- Closes the open front of a cable channel on a walking trainer, and lets the cables through to a control box that hangs in front of it.
- The channel is 434 mm long between two end plates and 120 high. Its lips, 18 wide, run along the upper and lower edges.
- M4 nuts sit in the lips. From the channel's middle (across, up): ±200, ±49 for this part alone; ±149, +49 and ±72, -49 for screws that also hold the box, up to 5 kg.
- Two cable bundles pass at ±72, -10, each in a rubber grommet for a 30 mm hole.
- It comes off for service, and is wiped with disinfectant.
- Ten are needed a year.

A flat plate does this job, so it is laser-cut from 1.5 mm DC01 sheet and powder-coated, with no folds.

It is 432 long, which leaves 1 mm to each end plate: the coated cover drops in without scraping them. A weld bead in that corner would be about 2 mm wide and hold the cover off, so the lips' front faces are kept free of weld there, or ground flush. Its height is the channel's full 120, so it covers both lips. The corners are rounded to 2 mm.

All eight screw holes are 4.5 mm for M4, which takes up small errors in the nuts' places. The four box screws pass through the cover into the channel's nuts, so the lips carry the box and the plate is only clamped between. The two cable holes are 30.2, just over the grommets' groove, and the rubber keeps the cables off the cut edge.

The part in OpenSCAD (millimetres):

```openscad
// Front cover.

$fn = 96;

CLEAR_M4 = 4.5;  // ISO 273 clearance hole
BEAM_LEN = 434;
BEAM_H = 120;
BEAM_Z = 35;
BEAM_MID = BEAM_Z + BEAM_H / 2;
COVER_T = 1.5;
COVER_GAP = 1;
COVER_R = 2;
COVER_SCREW_X = 200;
COVER_SCREW_EDGE = 11;
SCREW_ROWS = [BEAM_H / 2 - COVER_SCREW_EDGE, COVER_SCREW_EDGE - BEAM_H / 2];
GROMMET_PLAY = 0.2;
BOX_GROMMET = [30, 24, 36];
BOX_SCREW_YS = [149, 72];
BOX_GROMMET_Y = 72;
BOX_GROMMET_Z = 85;
FRONT_COVER_SCREWS = [for (x = [-COVER_SCREW_X, COVER_SCREW_X], y = SCREW_ROWS) [x, y]];
BOX_SCREWS = [for (s = [-1, 1], i = [0, 1]) [s * BOX_SCREW_YS[i], SCREW_ROWS[i]]];
screws = concat(FRONT_COVER_SCREWS, BOX_SCREWS);
cable_holes = [for (x = [-BOX_GROMMET_Y, BOX_GROMMET_Y]) [x, BOX_GROMMET_Z - BEAM_MID]];

module rounded_rectangle(size, r) {
    offset(r = r)
        offset(delta = -r)
            square(size, center = true);
}

module cover() {
    linear_extrude(height = COVER_T)
        difference() {
            rounded_rectangle([BEAM_LEN - 2 * COVER_GAP, BEAM_H], COVER_R);
            for (place = screws)
                translate(place)
                    circle(d = CLEAR_M4);
            for (place = cable_holes)
                translate(place)
                    circle(d = BOX_GROMMET[0] + GROMMET_PLAY);
        }
}

cover();
```
